Needed: 800 rings a year that keep a toothed belt from running off the motor pulleys of a small robot, two to a pulley. Each is pressed onto a shoulder 32.08 mm across, 1.5 mm long on one side of the teeth and 9 mm on the other; the teeth are 37.06 mm across; the belt is 9 mm wide in a 10.5 mm track, and its back stands 1.88 mm above the tooth tips. The pulleys turn at up to 3,060 rpm in clean air, and the belt only brushes the rings.

The belt's back runs at 37.06 + 2 × 1.88 = 40.8 mm, so an outside of 42 mm stands 0.6 mm above it all round. The ring is 1.5 mm thick, as long as the shorter shoulder, and ends flush with it there.

A 32 mm bore on a 32.08 mm shoulder gives a press fit. If the shoulder didn't yield at all, the ring would be stretched to 0.08 / 32 × 71,700 = 180 MPa. That is about a third of what 7075-T6 bears before it yields, but two thirds for 6061-T6, so I take the stronger alloy.

The ring is turned from tube and parted off, which saves the core that solid bar would lose. A parting tool 2 mm wide still turns more of the tube to chips than the 1.5 mm that the ring keeps. Both edges on the belt's side have a 0.3 mm chamfer: the inner one leads the ring onto its shoulder, and the outer one spares the belt's edge.

CAD program (CadQuery, mm):

```python
"""Pulley flange."""

import cadquery as cq

EDGE = 0.3
DRIVE_TRACK = (1.5, 12)
PULLEY_HUB_D = 32

flange = (
    cq.Workplane("XY")
    .circle(42 / 2)
    .circle(PULLEY_HUB_D / 2)
    .extrude(DRIVE_TRACK[0])
    .faces(">Z")
    .edges()
    .chamfer(EDGE)
)

result = flange
```
